This piece hangs an inspection camera on a level boom, a 16 mm tube whose axis is the datum. Teachers slide and turn it by hand to set the picture, then lock it without tools. Camera, lens and ring light weigh 0.47 kg together, and the lens points straight down, 35 mm beside the boom's axis. The camera's flat side stands 13 mm from that axis. It has two M4 threads, 6 mm deep, 17 mm below the axis and 24 mm apart along the boom. From 32 mm below the axis downward, the lens's collar needs the space under the holder. The room is a classroom; 50 a year are wanted.

The camera's weight tries to turn the holder on the boom with 0.47 × 9.81 × 0.035 = 0.16 N m. At the tube's 8 mm radius that is 20 N of friction, which two hand-tightened screws can give. So I use a closed bore with two M5 thumb screws. A split clamp would grip more evenly, but it needs a slot and its own screw.

The block is 26 mm wide, which puts its side against the camera at 13 mm. It is 40 mm long, and the 16.1 mm reamed bore runs its full length, so that the camera stays square to the boom. The thumb screws stand 22 mm apart, in a wall 5 mm thick.

Two 4.5 mm holes cross the block for M4 × 30 screws, which enter the camera by 4 mm. The block ends 30 mm below the boom's axis, 2 mm above the lens's collar.

I mill it from aluminium in two set-ups and drill it in a jig, then paint it black with the bore and the M5 threads plugged: a coat of 0.05 mm on the bore's wall would take up all its 0.1 mm of play on the boom. At 50 a year a casting would not repay its pattern.

The part in build123d (millimetres):

```python
"""Camera holder."""

import math
from typing import NamedTuple
from build123d import *

PITCH = {3: 0.5, 4: 0.7, 5: 0.8, 6: 1, 8: 1.25}
CLEARANCE = {3: 3.4, 4: 4.5, 5: 5.5, 6: 6.6, 8: 9}
CAP_HEAD = {3: 5.5, 4: 7, 5: 8.5, 6: 10, 8: 13}  # ISO 4762
SUNK_HEAD = 2.24  # ISO 10642: head across, in thread diameters
SUNK = 0.3  # countersunk heads lie so far under their face
BOOM_D = 16
HEAD_BLOCK = (26, 40, 44)


class Bore(NamedTuple):
    """A hole that starts at place and runs along its -z."""

    place: Location
    d: float
    depth: float
    kind: str = "drill"  # drill, ream or tap
    blind: bool = False
    pitch: float = 0
    sink: float = 0  # a countersink's diameter
    counter: tuple = ()  # a counterbore's diameter and depth

    @property
    def drill(self):
        return {"drill": self.d, "ream": round(self.d - 0.2, 1), "tap": round(self.d - self.pitch + 0.01, 1)}[self.kind]

    @property
    def drilled_depth(self):
        return self.depth + self.blind * {"drill": 0, "ream": 1, "tap": 2.5 * self.pitch}[self.kind]


def through(places, d, depth, kind="drill"):
    return [Bore(p, d, depth, kind) for p in places]


def clear(places, screw, depth, sunk=False, counter=0):
    """Clearance holes: plain, countersunk, or counterbored for a cap head."""
    return [Bore(p, CLEARANCE[screw], depth, sink=sunk * (SUNK_HEAD * screw + 2 * SUNK), counter=(CAP_HEAD[screw] + 0.5, counter) if counter else ()) for p in places]


def tapped(places, screw, depth, blind=True, pitch=0):
    return [Bore(p, screw, depth, "tap", blind, pitch or PITCH[screw]) for p in places]


def broken(points):
    """The corners of an outline; a third number breaks that corner with a chamfer."""
    corners = []
    for before, (a, b, *cut), after in zip(points[-1:] + points[:-1], points, points[1:] + points[:1]):
        for u, v, *_ in (before, after) if cut else ():
            share = cut[0] / math.hypot(u - a, v - b)
            corners.append((a + (u - a) * share, b + (v - b) * share))
        corners += [] if cut else [(a, b)]
    return corners


def half_section(points):
    """The face that is revolved about z, from (radius, z) corners."""
    return Face(Wire.make_polygon([(r, 0, z) for r, z in broken(list(points))]))


def drill(holes):
    """Cuts the holes out of the piece that is being built."""
    tools = []
    for h in holes:
        air = 1 if h.sink else 0.3
        wall = [(h.d / 2, air)]
        if h.sink:
            wall = [(h.sink / 2 + air, air), (h.d / 2, (h.d - h.sink) / 2)]
        if h.counter:
            wall = [(h.counter[0] / 2, air), (h.counter[0] / 2, -h.counter[1]), (h.d / 2, -h.counter[1])]
        wall.append((h.d / 2, -h.depth))
        if h.drilled_depth > h.depth:
            wall += [(h.drill / 2, -h.depth), (h.drill / 2, -h.drilled_depth)]
        point = 0.3 * h.drill * h.blind
        tools.append(h.place * Solid.revolve(half_section([(0, air), *wall, (0, -h.drilled_depth - point)]), 360, Axis.Z))
    add(tools, mode=Mode.SUBTRACT)


def block(x, y, z, mode=Mode.ADD):
    """A box between the given x, y and z limits."""
    with Locations((x[0], y[0], z[0])):
        Box(x[1] - x[0], y[1] - y[0], z[1] - z[0], align=Align.MIN, mode=mode)


def facing(at, way):
    """A place whose z points along way."""
    return Location(Plane(at, z_dir=way))


CLAMP_PLAY = 0.1
HEAD_BOLTS = [(y, -17) for y in (-12, 12)]  # y and z from the boom's axis


def head_thumb_screws():
    return [facing((-HEAD_BLOCK[0] / 2, y, 0), (-1, 0, 0)) for y in (-11, 11)]


def head_bolts():
    return [facing((-HEAD_BLOCK[0] / 2, y, z), (-1, 0, 0)) for y, z in HEAD_BOLTS]


def camera_holder_holes():
    return through([facing((0, HEAD_BLOCK[1] / 2, 0), (0, 1, 0))], BOOM_D + CLAMP_PLAY, HEAD_BLOCK[1], "ream") + tapped(head_thumb_screws(), 5, 7, blind=False) + clear(head_bolts(), 4, HEAD_BLOCK[0])


with BuildPart() as holder:
    block((-HEAD_BLOCK[0] / 2, HEAD_BLOCK[0] / 2), (-HEAD_BLOCK[1] / 2, HEAD_BLOCK[1] / 2), (14 - HEAD_BLOCK[2], 14))
    fillet(holder.edges().filter_by(Axis.X), 3)
    drill(camera_holder_holes())

result = holder.part
```
